- Closes one side of a robot's controller housing; comes off for service. 800 a year.
- Datum: shoulder axis x = 0, rear +x; housing underside z = 0; mm. Seen from outside, the rear is on the left.
- The housing's flat side face runs from x = −67.5 to 198.5 and from z = 0 to 189.5. Its roof is level in front of x = 0, then falls on a 397.5 radius. The front upper corner has a 12 radius, the rear one 8.
- M4 threads in the housing: (−53.5, 6.5), (49.5, 6.5), (189, 6.5), (−53.5, 159.5), (49.5, 180), (189, 134).
- The panel may add up to 4 to the housing's width. Nothing may stand out, as the arm passes close by.
- An M4 earth stud is welded to the inside at (−20, 36).
- Load: a hand leaning on it. The large face should not look blank.

The panel is a flat lid that must match the housing's edge and still look finished. Laser-cut sheet does that without a tool. I choose 5052, an aluminium that takes the welded stud.

The outline is that of the side face, 266 × 189.5 mm, so panel and casting read as one body. A 1 mm chamfer runs round the outer edge.

The thickness is 3.42 mm. Six countersunk M4 screws must lie flush, and their 9 mm countersinks are 2.25 mm deep. That leaves 1.2 mm of straight hole under each head.

To break up the face, a groove 3.2 mm wide and 1.5 mm deep is milled across it. It runs level at z = 30 in front, climbs through two 75 mm bends, and runs level again at z = 107 to the rear edge. Below it 1.9 mm of metal remain. As groove, chamfer and countersinks are all on the outer face, the panel fits only this side of the housing.

The model, in FreeCAD:

```python
"""Far side panel, seen from outside: x runs toward the front, so it is the housing's x with its sign changed; y is the housing's z, and z = 0 is the inner face."""

import FreeCAD as App
import Part
from FreeCAD import Vector
import math

CLEAR = {3: 3.4, 4: 4.5, 5: 5.5, 6: 6.6, 8: 9}  # ISO 273 clearance holes
SINK_M4 = 9
DRAFT = 1.1
SLOPE = math.tan(math.radians(DRAFT))
SIDE_T = 3.42

BACK_HIGH = 200
HOUSING_FRONT, HOUSING_H, ROOF_R, HEEL_R = -85, 192, 400, 8
HOUSING_HALF = 79 - SIDE_T
BEVEL_FRONT = 17.5
BEVEL_TOP = 2.5
SIDE_BROW_R = 12
SIDE_SCREWS = [(-53.5, 6.5), (49.5, 6.5), (189, 6.5), (-53.5, 159.5), (49.5, 180), (189, 134)]
SIDE_EDGE, STYLE_W, STYLE_DEPTH, STYLE_R = 1, 3.175, 1.5, 75
STYLE_LINE = [(-75, 30), (-5, 30), (149, 107), (205, 107)]


def arc(x, y, radius, start, end):
    """Start, middle and end of an arc about (x, y), angles in radians."""
    return [
        Vector(x + radius * math.cos(a), y + radius * math.sin(a), 0)
        for a in (start, (start + end) / 2, end)
    ]


def make_face(pieces):
    """A face bounded by corners and arcs, joined by straight lines."""
    edges = []
    last = pieces[-1][-1]
    for piece in pieces:
        if last.distanceToPoint(piece[0]) > 1e-6:
            edges.append(Part.LineSegment(last, piece[0]).toShape())
        if len(piece) == 3:
            edges.append(Part.Arc(*piece).toShape())
        last = piece[-1]
    return Part.Face(Part.Wire(edges))


def housing_profile(front, top, rear, brow):
    """The housing seen from the side, each edge set in by so much."""
    x0, x1, radius = HOUSING_FRONT + front, BACK_HIGH - rear, ROOF_R - top
    roof_y = HOUSING_H - ROOF_R
    heel_x = x1 - HEEL_R
    heel_rise = math.sqrt((radius - HEEL_R) ** 2 - heel_x**2)
    heel_angle = math.atan2(heel_rise, heel_x)
    return make_face([
        [Vector(x0, 0, 0)],
        [Vector(x1, 0, 0)],
        arc(heel_x, roof_y + heel_rise, HEEL_R, 0, heel_angle),
        arc(0, roof_y, radius, heel_angle, math.pi / 2),
        arc(x0 + brow, HOUSING_H - top - brow, brow, math.pi / 2, math.pi),
    ])


def style_groove():
    """The style line at its full width; both ends run out past the panel."""
    (xa, low), (xb, _), (xc, high), (xd, _) = STYLE_LINE
    turn = math.atan2(high - low, xc - xb)
    setback = STYLE_R * math.tan(turn / 2)
    x1, y1 = xb - setback, low + STYLE_R
    x2, y2 = xc + setback, high - STYLE_R
    half = STYLE_W / 2
    quarter = math.pi / 2
    return make_face([
        [Vector(xa, low - half, 0)],
        arc(x1, y1, STYLE_R + half, -quarter, turn - quarter),
        arc(x2, y2, STYLE_R - half, quarter + turn, quarter),
        [Vector(xd, high - half, 0)],
        [Vector(xd, high + half, 0)],
        arc(x2, y2, STYLE_R + half, quarter, quarter + turn),
        arc(x1, y1, STYLE_R - half, turn - quarter, -quarter),
        [Vector(xa, low + half, 0)],
    ])


def make_near_panel():
    flat = housing_profile(BEVEL_FRONT, BEVEL_TOP, HOUSING_HALF * SLOPE, SIDE_BROW_R)
    panel = flat.extrude(Vector(0, 0, SIDE_T))
    panel = panel.makeChamfer(SIDE_EDGE, [e for e in panel.Edges if e.CenterOfMass.z > SIDE_T - 0.01])

    groove = style_groove().extrude(Vector(0, 0, STYLE_DEPTH))
    groove.translate(Vector(0, 0, SIDE_T - STYLE_DEPTH))
    panel = panel.cut(groove)

    sink = SINK_M4 / 2
    for x, y in SIDE_SCREWS:
        panel = panel.cut(Part.makeCylinder(CLEAR[4] / 2, SIDE_T, Vector(x, y, 0)))
        panel = panel.cut(Part.makeCone(0, sink, sink, Vector(x, y, SIDE_T - sink)))
    return panel


result = make_near_panel().mirror(Vector(0, 0, 0), Vector(1, 0, 0))
Part.show(result)
```
